- Sits on the rear face of a motor's stator core, insulates the coils on its twelve teeth from the steel, and carries their wire ends and a circuit board.
- Datum: that face, on the motor's axis. Core 120.2 mm outside, 70 bore; teeth 10.5 wide at 15° and every 30°; slots to radius 54, liners 2.5 proud. Free 2.5 mm holes on a 110 circle at 15° and every 60°; 2 mm pegs stand 0.2 proud at 45° and every 60°.
- Coils are needle-wound between radii 38.3 and 51.4.
- 24 knurled pins, 1.2 x 10, two a tooth, at radius 53, 8 apart; each takes a 2 mm wrap of 0.75 mm wire below the board.
- Board: underside at 12, 1.6 thick, 111 outside, 66 bore; 2.2 mm holes at radius 53, at 45°, 165°, 195° and 285°. A plug is pushed onto it at 180°, radius 41.
- Soldered and varnished; 10,000 a year.

This part is insulator, bobbin and terminal block at once, which calls for injection moulding. Glass-filled, flame-retardant nylon stays stiff under wire tension and near solder.

A 2.5 mm plate follows the core's outline. On each tooth a crown adds 1 mm with R1 edges, so the wire bends gently. An inner wall ends at radius 38.3 and a post starts at 51.4, which bounds the coil. The inner walls rise to 11.9 mm, 0.1 under the board, and back it when the plug is pushed on.

The posts are 9 mm high and hold the pins 4 mm deep, in holes 0.15 mm under size for the knurl. That leaves 3 mm below the board for the 2 mm wraps, and the outer wall opens there to give access.

Four 2 mm studs pass through the board and are staked hot. Their uneven spacing lets it fit one way only. They are moulded straight, for with heads on them the part would neither leave its mould nor take the board. Each is 4 mm long: 1.6 mm for the board, 2.05 for a head of 3.2 x 0.8 and 0.35 to fill the 2.2 mm hole. Three pegs locate the part on the core, and small pits clear the core's own pegs.

The part in build123d (millimetres):

```python
"""Terminal insulator. As moulded, with straight studs that are later staked hot over the board."""

from math import cos, radians, sin, tan
from build123d import *

CORE_DRAFT = 3
LEAD_IN = 0.5
INTERLOCK_D, INTERLOCK_H, INTERLOCK_PLAY = 2, 0.2, 0.2  # half-sheared pegs, each pressed into the pit of the next sheet
SLOTS = 12
STATOR_BORE = 70
SLOT_ANGLE = 360 / SLOTS
STATOR_TURN = SLOT_ANGLE / 2  # a slot, not a tooth, lies on the level
TOOTH_W, SHOE_BACK, SHOE_TIP, SLOT_BOTTOM, SLOT_MOUTH, SLOT_CORNER = 10.5, 37.5, 35.5, 54, 3, 0.5
SLOT_CENTRE = (SLOT_BOTTOM + TOOTH_W / 2) / (1 + sin(radians(STATOR_TURN)))  # of the round bottom, which meets both flanks
PEG_PCD = 110
PEG_D = 2.3
PEG_L = 3
PEGS = 3
INSULATOR_D, INSULATOR_BORE, INSULATOR_T, INSULATOR_H = 114, 71, 2.5, 12  # with the liner, 2.75 of creepage at the core's ends
CROWN, INSULATOR_WALL, INNER_WALL_H, MOULD_DRAFT = 1, 2, 11.9, 0.6  # the inner walls back the board when the plug is pushed in
COIL_SPAN = (38.3, 51.4)
POST_R, POST, POST_H = 53, (3.2, 11.6), 9  # on each tooth's root, for the two ends of its coil
TERMINAL_D = 1.2
TERMINAL_IN = 4
TERMINAL_SPAN = 8
TERMINAL_FIT = 0.15  # the pin's knurl bites so far into its moulded hole
STUD_D = 2
STUD_L = 4  # 1.6 for the board; the rest makes a head of 3.2 x 0.8 and fills the board's hole
STUD_TEETH = (1, 5, 6, 9)
UPRIGHT, HANGING = (Align.CENTER, Align.CENTER, Align.MIN), (Align.CENTER, Align.CENTER, Align.MAX)


def polar(r, angle):
    return r * cos(radians(angle)), r * sin(radians(angle))


def turned_by(point, angle):
    """A corner (x, y, and perhaps a radius) turned about the origin."""
    c, s = polar(1, angle)
    return (point[0] * c - point[1] * s, point[0] * s + point[1] * c, *point[2:])


def lean(height, angle):
    return height * tan(radians(angle))


TOOTH_ANGLES = [STATOR_TURN + k * SLOT_ANGLE for k in range(SLOTS)]
COIL_ENDS = [(POST_R, side * TERMINAL_SPAN / 2) for side in (-1, 1)]
TERMINALS = [turned_by(end, angle) for angle in TOOTH_ANGLES for end in COIL_ENDS]
STUDS = [polar(POST_R, TOOTH_ANGLES[k]) for k in STUD_TEETH]
STATOR_INTERLOCKS = [polar(PEG_PCD / 2, angle) for angle in TOOTH_ANGLES[1::2]]


def outline(corners, plane=Plane.XY):
    """A polygon; a corner's third value rounds it."""
    with BuildSketch() as shape:
        Polygon(*[corner[:2] for corner in corners], align=None)
        for x, y, radius in (corner for corner in corners if len(corner) == 3):
            fillet(shape.vertices().sort_by_distance((x, y, 0))[0], radius)
    face = shape.face()
    return plane * (face if face.normal_at().Z > 0 else -face)


def half_section(*corners):
    """Corners (radius, height) to revolve about Z."""
    return outline(corners, Plane.XZ)


def drafted(face, z, height, angle, end_radius=0):
    """A level face raised from z (lowered, if height is negative), narrowing by the draft angle."""
    base = Plane((0, 0, z), z_dir=(0, 0, height))
    with BuildPart() as prism:
        extrude(Pos(0, 0, z) * face, amount=abs(height), dir=base.z_dir)
        draft(prism.faces().filter_by(Plane.XY, reverse=True), base, angle)
        if end_radius:
            fillet(prism.faces().sort_by(Axis(base.origin, base.z_dir))[-1].edges(), end_radius)
    return prism.part


FLANK_END = SLOT_CENTRE * cos(radians(STATOR_TURN))  # along the tooth
SHOE_HALF = SHOE_TIP * tan(radians(STATOR_TURN)) - SLOT_MOUTH / 2 / cos(radians(STATOR_TURN))


def flank(x):
    """A point on the lower flank of the slot that lies along X."""
    return turned_by((x, TOOTH_W / 2), -STATOR_TURN)


def across(points):
    """The same points on the slot's other side."""
    return [(x, -y, *radius) for x, y, *radius in reversed(points)]


def slot_section():
    """A pear-shaped slot between parallel teeth, with a shoe at each side of its mouth."""
    side = [(STATOR_BORE / 2 - 1, -SLOT_MOUTH / 2), turned_by((SHOE_TIP, SHOE_HALF), -STATOR_TURN), flank(SHOE_BACK), flank(FLANK_END)]
    other = across(side)
    with BuildSketch() as slot:
        with BuildLine():
            Polyline(*other, *side)
            ThreePointArc(side[-1], (SLOT_BOTTOM, 0), other[0])
        make_face()
        fillet([slot.vertices().sort_by_distance((*corner, 0))[0] for corner in (side[2], other[1])], SLOT_CORNER)
    return slot.face()


def insulator_frame():
    """A plate with the core's outline, and a rounded crown on each tooth between the walls that keep its coil."""
    with BuildPart() as frame:
        with BuildSketch():
            Circle(INSULATOR_D / 2)
            Circle(INSULATOR_BORE / 2, mode=Mode.SUBTRACT)
            with PolarLocations(0, SLOTS):
                add(slot_section(), mode=Mode.SUBTRACT)
        extrude(amount=INSULATOR_T)
        with BuildSketch(Plane.YZ.offset(SHOE_BACK)) as crown:
            with Locations((0, (INSULATOR_T + CROWN) / 2)):
                Rectangle(TOOTH_W, INSULATOR_T + CROWN)
            fillet(crown.vertices().group_by(Axis.Y)[-1], CROWN)
        bridge = extrude(amount=SLOT_BOTTOM - SHOE_BACK + LEAD_IN, mode=Mode.PRIVATE)
        with PolarLocations(0, SLOTS, STATOR_TURN):
            add(bridge)
        with BuildSketch(Plane.XY.offset(INSULATOR_T)):
            with PolarLocations(COIL_SPAN[0] - INSULATOR_WALL / 2, SLOTS, STATOR_TURN):
                Rectangle(INSULATOR_WALL, TOOTH_W - 0.5)
        extrude(amount=INNER_WALL_H - INSULATOR_T, taper=MOULD_DRAFT)
        inner, slope = SLOT_BOTTOM + 0.1, lean(INSULATOR_H - INSULATOR_T, MOULD_DRAFT)
        revolve(half_section((inner, INSULATOR_T), (inner + INSULATOR_WALL, INSULATOR_T), (inner + INSULATOR_WALL - slope, INSULATOR_H), (inner + slope, INSULATOR_H)), Axis.Z)
        with PolarLocations(PEG_PCD / 2, PEGS, STATOR_TURN):
            Cone(PEG_D / 2 - lean(PEG_L, CORE_DRAFT), PEG_D / 2, PEG_L, align=HANGING)
    return frame.part


def terminal_insulator_moulding(stud_l):
    """The rear insulator: on each tooth's root a post for two terminal pins, and on four of them a stud for the board."""
    with BuildPart() as insulator:
        add(insulator_frame())
        with BuildSketch(Plane.XY.offset(INSULATOR_T + CROWN)):  # the outer wall opens behind each post
            with PolarLocations(SLOT_BOTTOM, SLOTS, STATOR_TURN):
                Rectangle(4 * INSULATOR_WALL, POST[1] - POST[0])
        extrude(amount=INSULATOR_H, taper=-MOULD_DRAFT, mode=Mode.SUBTRACT)
        with BuildSketch(Plane.XY.offset(POST_H)):  # and leaves room to wrap the wire
            with PolarLocations(SLOT_BOTTOM, SLOTS, STATOR_TURN):
                Rectangle(4 * INSULATOR_WALL, POST[1] + INSULATOR_WALL)
        extrude(amount=INSULATOR_H, taper=-MOULD_DRAFT, mode=Mode.SUBTRACT)
        with BuildSketch(mode=Mode.PRIVATE) as post:
            with Locations((POST_R, 0)):
                RectangleRounded(*POST, CROWN)
        with PolarLocations(0, SLOTS, STATOR_TURN):
            add(drafted(post.face(), INSULATOR_T, POST_H - INSULATOR_T, MOULD_DRAFT))
        with Locations([(x, y, POST_H) for x, y in TERMINALS]):
            Cylinder((TERMINAL_D - TERMINAL_FIT) / 2, TERMINAL_IN, align=HANGING, mode=Mode.SUBTRACT)
        with Locations([(x, y, INSULATOR_H) for x, y in STUDS]):
            boss = POST[0] / 2 - 0.1
            Cone(boss, boss - lean(INSULATOR_H - POST_H, MOULD_DRAFT), INSULATOR_H - POST_H, align=HANGING)
            Cylinder(STUD_D / 2, stud_l, align=UPRIGHT)
        with Locations(STATOR_INTERLOCKS):  # room for the last sheet's pegs
            Cylinder(INTERLOCK_D / 2 + INTERLOCK_PLAY, INTERLOCK_H + INTERLOCK_PLAY, align=UPRIGHT, mode=Mode.SUBTRACT)
    return insulator.part


result = terminal_insulator_moulding(STUD_L)
```
